This part holds a mains fan in a cabinet wall behind a hinged filter cover, 50,000 a year, and must keep fingers off the blades and drain splashes forward. With heights from the fan axis and depths from the cover's face, it fits from outside, without tools, into a 125 mm square hole (+1 mm) in painted 1 to 4 mm sheet, squeezes a foam ring 5 mm thick and 138.5 mm square by 25 to 50%, seats the 119 mm fan at depth 23.5 on four 3.5 mm screws, 104.8 mm apart and 8.7 mm deep, and backs a 115 mm square, 8 mm mat at 15.5. Three 39.4 mm wide cover claws at 43 mm pitch, bored 3.3 mm, turn at height -74.3, depth 4.1; two 5 mm hooks, 26 mm either side, reach height 74.9 and pull forward at depth 5.35 with 12.5 N each.

One barb set for 4 mm sheet would leave 1 mm sheet beyond the foam's reach, so each of four clip groups has three tongues with stepped barbs. They stand above and below a closed tray, where two side slides free them. Rims 2 mm high stop the push.

It is injection moulded in PC-ABS V0, flame retardant for a mains fan, with 1.8 mm main walls. The tray narrows to about 113.3 mm at the grid, so the mat fits tightly. The grid's slots are 5.8 mm, too narrow for a finger, and the tray's floor falls 2° forward, with three weep grooves.

Blind corner bosses with 9.3 mm deep pilots take the screws, and lips on eight ribs locate the fan. A 3 mm pin on four lugs carries the claws. Each hook catches 1.2 mm behind a bar on two posts, 2.7 mm wide at the flange: 6.25 N x 4.8 mm / 1.46 mm³ = 21 MPa.

The part in CadQuery (millimetres):

```python
"""Frame."""

import math
import cadquery as cq

WALL, RIB_T, DRAFT, RIB_DRAFT, BLEND, PLAY = 1.8, 1.5, 1, 0.6, 0.6, 0.3
DISH = 142
DISH_DEPTH = 3.7
SLAT_DEPTH = DISH_DEPTH + WALL
PLATE_Y = 3.6
HOOK_X = 26
KEEPER_Z, KEEPER_T, KEEPER_GAP, KEEPER_FOOT = 73.7, 1.6, 6.4, 2.8
KEEPER_W = KEEPER_GAP + 2 * KEEPER_T
FAN = 119
FAN_PITCH = 104.8
FAN_Y = 23.5
EARTH_X = 55
EARTH_Z = -40
EARTH_D = 4
CUTOUT, SHEETS, PAINT = 125, (2, 3, 4), 0.2
FLANGE_W, FLANGE_H, FLANGE_R, FLANGE_Y, RIM_L, RIM_H = 142.5, 139, 7, 5.2, 112, 2
TRAY, TRAY_R, TRAY_FALL, MOUTH_R, INLET_D, DAM_Z = 117.6, 6, 2, 5, 110, -52.5
WEEPS, WEEP_PITCH, WEEP_W, WEEP_DEPTH = 3, 36, 3, 0.6
RELIEF_D, RELIEF_Y = 10, SLAT_DEPTH + 0.2
GRID_Y, GRID_DEPTH, GRID_RINGS, GRID_PITCH, GRID_SPOKES = 15.5, 4, 7, 7.3, 8
BOSS_D, PILOT_D, PILOT_DEPTH, BOSS_FLOOR, GUIDE_X, GUIDE_Z, GUIDE_LIP = 7.5, 2.9, 9.3, 1, 12, 40, 1.5
CLIP_X, CLIP_W, CLIP_PITCH, CLIP_T, CLIP_SPRING, CLIP_CATCH, CLIP_RAMP = 23, 10, 11.2, 1.2, 0.5, 1, 6
CLIP_SWINGS = (0.6, 0.7, 0.8)  # room behind the sheet: a barb swings forward as its tongue bends in
FLANGE_BACK, FLOOR_Y, GUIDE_TOP = FLANGE_Y + WALL, FAN_Y - WALL, CUTOUT / 2 - PLAY
CABINET_Y = FLANGE_BACK + RIM_H
CLIP_TIP, CLIP_NOSE, CLIP_KNEE, CLIP_ROOT = CABINET_Y + 1, CUTOUT / 2 + CLIP_SPRING, GUIDE_TOP - 0.2, FAN_Y - CLIP_T
CLIPS = [(CLIP_X + i * CLIP_PITCH, CABINET_Y + sheet + PAINT + CLIP_SWINGS[i]) for i, sheet in enumerate(SHEETS)]
HINGES = 3
HINGE_PITCH = 43
HINGE_Y = 4.1
HINGE_Z = -74.3
PIN_D = 3
LUG_W = 3
LUG_R = 1.9


def across(y):
    """A workplane parallel to the front and y behind it; it faces forward."""
    return cq.Workplane("XZ", origin=(0, y, 0))


def rounded(width, height, radius):
    """A rectangle with rounded corners."""
    return cq.Sketch().rect(width, height).vertices().fillet(radius).reset()


def tray_edges(y):
    """Selects the edges round the tray that lie y behind the front."""
    reach = TRAY / 2 + 1
    return cq.selectors.BoxSelector((-reach, y - 0.1, -reach), (reach, y + 0.1, reach))


def clip_front(barb):
    """The (y, z) line from a wall clip's barb round its nose, and along its underside into the tray's wall."""
    z = CLIP_KNEE - CLIP_T
    return [(barb, CLIP_NOSE + CLIP_CATCH), (barb, CLIP_NOSE), (CLIP_TIP, CLIP_NOSE), (CLIP_TIP, CLIP_NOSE - 1),
            (CLIP_ROOT - BLEND, z), (CLIP_ROOT, z - BLEND), (CLIP_ROOT, TRAY / 2 - 1.5)]


def inlet():
    """The opening from the tray to the fan; its flat lower edge is a dam against water."""
    depth = FAN_Y - GRID_Y - GRID_DEPTH
    above_dam = (
        across(FAN_Y).center(0, DAM_Z + INLET_D).rect(2 * INLET_D, 2 * INLET_D).extrude(depth, taper=3 * DRAFT)
    )
    return across(FAN_Y).circle(INLET_D / 2).extrude(depth, taper=3 * DRAFT).intersect(above_dam)


half, inside, boss_y = TRAY / 2, TRAY - 2 * WALL, FAN_Y - PILOT_DEPTH - BOSS_FLOOR

# At each corner, one barbed tongue for each range of sheet; all the noses spring against the cut-out and centre the frame
clips = cq.Workplane("XY")
for x, y in CLIPS:
    outline = clip_front(y) + [
        (FAN_Y, half - 1.5), (FAN_Y, CLIP_KNEE - CLIP_T), (CLIP_ROOT, CLIP_KNEE),
        (y + CLIP_RAMP, CLIP_KNEE + (CLIP_ROOT - y - CLIP_RAMP) / 10), (y + 0.4, CLIP_NOSE + CLIP_CATCH),
    ]
    drafted = across(CABINET_Y).center(x, GUIDE_TOP).rect(CLIP_W, 12).extrude(CABINET_Y - FAN_Y, taper=RIB_DRAFT)
    clips = clips.union(
        cq.Workplane("YZ", origin=(x - CLIP_W / 2, 0, 0)).polyline(outline).close().extrude(CLIP_W).intersect(drafted)
    )
clips = clips.union(clips.mirror("YZ"))
clips = clips.union(clips.mirror("XY"))

# a ramped rib that leads the tray into the cut-out; its end locates the fan
seat = (FAN + 2 * PLAY) / 2
guide = (
    cq.Workplane("YZ", origin=(-WALL, 0, 0))
    .polyline([(FLANGE_BACK, GUIDE_TOP), (FLANGE_BACK, half), (FAN_Y, half - 1.5), (FAN_Y, seat),
               (FAN_Y + GUIDE_LIP, seat + 0.2), (FAN_Y + GUIDE_LIP, seat + 1.2), (GRID_Y, GUIDE_TOP - 0.1)])
    .close()
    .extrude(2 * WALL)
    .intersect(across(FLANGE_BACK).center(0, half).rect(RIB_T, 12).extrude(-FAN_Y, taper=RIB_DRAFT))
)

# one pin through a row of lugs
hinge = (
    cq.Workplane("YZ", origin=(-HINGES * HINGE_PITCH / 2, 0, 0))
    .center(HINGE_Y, HINGE_Z)
    .circle(PIN_D / 2)
    .extrude(HINGES * HINGE_PITCH)
)
for i in range(HINGES + 1):
    hinge = hinge.union(
        cq.Workplane("YZ", origin=((i - HINGES / 2) * HINGE_PITCH - LUG_W / 2, 0, 0))
        .moveTo(HINGE_Y - LUG_R, HINGE_Z)
        .threePointArc((HINGE_Y, HINGE_Z - LUG_R), (HINGE_Y + LUG_R, HINGE_Z))
        .lineTo(HINGE_Y + LUG_R, 4 - FLANGE_H / 2)
        .lineTo(FLANGE_Y, 4 - FLANGE_H / 2)
        .lineTo(HINGE_Y - LUG_R, -DISH / 2)
        .close()
        .extrude(LUG_W)
    )

# a bar on two tapered posts, outside the gasket
top, foot, jamb = KEEPER_Z + KEEPER_T, FLANGE_H / 2 - 0.5, KEEPER_GAP / 2
post = (
    across(FLANGE_Y)
    .polyline([(jamb, foot), (jamb + KEEPER_FOOT, foot), (jamb + KEEPER_T, top), (jamb, top)])
    .close()
    .extrude(-WALL)
)
keeper = (
    across(FLANGE_Y)
    .center(0, top - KEEPER_T / 2)
    .rect(KEEPER_W, KEEPER_T)
    .extrude(FLANGE_Y - PLATE_Y)
    .union(post)
    .union(post.mirror("YZ"))
    .edges("<Y").edges("<Z")
    .chamfer(0.4)
)

# Flange, with two rims that end the push once the barbs have sprung out
frame = across(FLANGE_Y).placeSketch(rounded(FLANGE_W, FLANGE_H, FLANGE_R)).extrude(-WALL, taper=DRAFT)
frame = frame.union(
    across(FLANGE_BACK).rarray(FLANGE_W - WALL, 1, 2, 1).rect(RIB_T, RIM_L).extrude(-RIM_H, taper=DRAFT)
)

# Closed tray: its bottom falls to the front all the way, and weep grooves lead water out under the mat
frame = frame.union(
    across(FLANGE_BACK).placeSketch(rounded(TRAY, TRAY, TRAY_R)).extrude(FLANGE_BACK - FAN_Y, taper=TRAY_FALL)
)
frame = frame.edges(tray_edges(FLANGE_BACK)).fillet(MOUTH_R - WALL)
frame = frame.cut(
    across(FLANGE_Y).placeSketch(rounded(inside, inside, TRAY_R - WALL)).extrude(FLANGE_Y - FLOOR_Y, taper=TRAY_FALL)
)
frame = frame.edges(tray_edges(FLANGE_Y)).fillet(MOUTH_R)
frame = frame.edges(tray_edges(FLOOR_Y)).fillet(BLEND)
frame = frame.cut(
    across(FLANGE_Y)
    .center(0, -inside / 2 - WEEP_DEPTH + WEEP_W / 2)
    .rarray(WEEP_PITCH, 1, WEEPS, 1)
    .rect(WEEP_W, WEEP_W)
    .extrude(FLANGE_Y - GRID_Y - GRID_DEPTH, taper=TRAY_FALL)
)

# Room in the flange for the upper corners of the grille's dish
frame = frame.cut(
    across(FLANGE_Y)
    .pushPoints([(-half, half), (half, half)])
    .circle(RELIEF_D / 2)
    .extrude(FLANGE_Y - RELIEF_Y, taper=DRAFT)
)

# The grid carries the mat and keeps fingers off the blades: slots under 6 mm, ISO 13857
first = 180 / GRID_SPOKES
spoke = (half - 1.2) / math.cos(math.radians(first)) - GRID_PITCH
rib_slope = math.tan(math.radians(RIB_DRAFT))
frame = frame.union(
    across(FLOOR_Y)
    .polarArray(GRID_PITCH + spoke / 2, first, 360, GRID_SPOKES)
    .rect(spoke, RIB_T)
    .extrude(FLOOR_Y - GRID_Y, taper=RIB_DRAFT)
)
frame = frame.cut(inlet())
frame = frame.union(across(GRID_Y + GRID_DEPTH).circle(GRID_PITCH).extrude(RIB_T))
wide = RIB_T / 2
narrow = wide - GRID_DEPTH * rib_slope
rings = cq.Workplane("XY")
for i in range(GRID_RINGS):
    r = GRID_PITCH * (i + 1)
    rings = rings.polyline([(r - narrow, GRID_Y), (r + narrow, GRID_Y),
                            (r + wide, GRID_Y + GRID_DEPTH), (r - wide, GRID_Y + GRID_DEPTH)]).close()
frame = frame.union(rings.revolve(360, (0, 0, 0), (0, 1, 0)))

# Blind bosses on the fan's hole square fill the tray's corners, which are cored from outside
span = FAN_PITCH + BOSS_D
boss_h = FLOOR_Y - boss_y
corners = (
    across(FLOOR_Y)
    .rarray(span, span, 2, 2)
    .placeSketch(rounded(2 * BOSS_D, 2 * BOSS_D, BOSS_D / 2))
    .extrude(boss_h, taper=DRAFT)
)
bosses = (
    across(FLOOR_Y)
    .placeSketch(rounded(TRAY - WALL - 0.5, TRAY - WALL - 0.5, TRAY_R - WALL / 2))
    .extrude(boss_h, taper=DRAFT)
    .intersect(corners)
)
frame = frame.union(bosses)
spread = boss_h * math.tan(math.radians(DRAFT))
kept = span - 0.3 + 2 * spread
core = (
    across(FAN_Y)
    .rarray(TRAY, TRAY, 2, 2)
    .rect(2 * BOSS_D, 2 * BOSS_D)
    .extrude(boss_h, taper=DRAFT)
    .cut(
        across(FAN_Y - boss_h)
        .placeSketch(rounded(kept, kept, BOSS_D / 2 + spread))
        .extrude(-boss_h, taper=DRAFT)
    )
)
frame = frame.cut(core)
pilot_r = PILOT_D / 2
pilot = (
    cq.Workplane("XY")
    .polyline([(0, FAN_Y), (pilot_r + 0.5, FAN_Y), (pilot_r - 0.5 * rib_slope, FAN_Y - 0.5),
               (pilot_r - PILOT_DEPTH * rib_slope, FAN_Y - PILOT_DEPTH), (0, FAN_Y - PILOT_DEPTH)])
    .close()
    .revolve(360, (0, 0, 0), (0, 1, 0))
)
for x in (-FAN_PITCH / 2, FAN_PITCH / 2):
    for z in (-FAN_PITCH / 2, FAN_PITCH / 2):
        frame = frame.cut(pilot.translate((x, 0, z)))
frame = frame.cut(  # room for the earth screw's tip
    across(FAN_Y).center(EARTH_X, EARTH_Z).circle(EARTH_D / 2 + PLAY).extrude(2 * PLAY, taper=DRAFT)
)

for turn, x in zip(range(0, 360, 90), (GUIDE_X, GUIDE_Z) * 2):
    for side in (-1, 1):
        frame = frame.union(guide.translate((side * x, 0, 0)).rotate((0, 0, 0), (0, 1, 0), turn))
for x in (-HOOK_X, HOOK_X):
    frame = frame.union(keeper.translate((x, 0, 0)))
frame = frame.union(clips).union(hinge)

result = frame
```
